A rover carries spare network lead, at least 8 m of it, 6.5 mm thick, which shouldn't be bent tighter than 40 mm radius. Design the holder on which it is wound by hand. It hangs on the rear face of the cage's top rail, a 30 mm profile whose level slot takes M6 screws; on the slot's centre line they sit 20 mm to either side of the holder's middle. It may stand out up to 60 mm from that face and rise at most 65 mm above the slot. The lead weighs about half a kilogram, and the rover shakes on rough, damp floors. Only 25 are made a year.

Lead length and bend radius set the size. A drum of 45 mm radius respects the 40 mm limit. Between flanges of 72 mm radius, 46 mm apart, four layers of seven turns fit. At a mean radius of 58 mm that is 28 × 0.364 m, about 10 m.

The drum's axis lies 15 mm below the slot, so the flanges rise 57 mm above it. The whole stands out 52 mm.

The drum is hollow and open to the rear, so a key reaches the two M6 screws in its closed back. Back, drum wall and flanges are all 3 mm thick, with 3 mm fillets where the drum meets the flanges.

The flanges hold the winding only sideways, and the shaking would work the lead's outer end loose. So a hook-and-loop strap, 20 mm wide and 500 mm long, goes with each spool: it is drawn tight round the full winding, 446 mm about, with the lead's end under it. It has hooks on one face and loops on the other, so its last 54 mm grip its own back.

Two flanges on one drum would need a split mould or a joint. Printed in PA12 powder, it comes out in one piece, and the nylon won't corrode in the damp.

The model, in CadQuery:

```python
"""Spool. Its closed back lies on z = 0, against the rail; z points rearward and y up. The origin is on the drum's axis, 15 mm below the slot.

A hook-and-loop strap, 20 x 500, goes round the winding and holds the lead's end.
"""

import cadquery as cq

DECK_Z = 215
RAIL_H = 15
BAR = 30
CAGE_H = 330
CAGE_Z = DECK_Z + RAIL_H
CAGE_TOP = CAGE_Z + CAGE_H
HIGH_Z = CAGE_TOP - BAR / 2
SPOOL_Z = 530
SPOOL_D = 144
SPOOL_W = 52
SPOOL_PITCH = 40
CLEAR = {3: 3.4, 4: 4.5, 5: 5.5, 6: 6.6, 6.35: 6.8, 8: 8.5}  # clearance holes


r, drum, t = SPOOL_D / 2, 45, 3
section = [(0, 0), (r, 0), (r, t), (drum, t), (drum, SPOOL_W - t), (r, SPOOL_W - t), (r, SPOOL_W), (drum - t, SPOOL_W), (drum - t, t), (0, t)]
spool = cq.Workplane("XZ").polyline(section).close().revolve(360, (0, 0, 0), (0, 1, 0))

# rims, drum outside, drum inside
for edge_r, fillet_r in [(r, 1), (drum, 3), (drum - t, 2)]:
    spool = (
        spool.edges("%CIRCLE")
        .filter(lambda e: abs(e.radius() - edge_r) < 1e-4)
        .fillet(fillet_r)
    )

y = HIGH_Z - SPOOL_Z
holes = (
    cq.Workplane("XY")
    .pushPoints([(SPOOL_PITCH / 2, y), (-SPOOL_PITCH / 2, y)])
    .circle(CLEAR[6] / 2)
    .extrude(t)
)

result = spool.cut(holes)
```
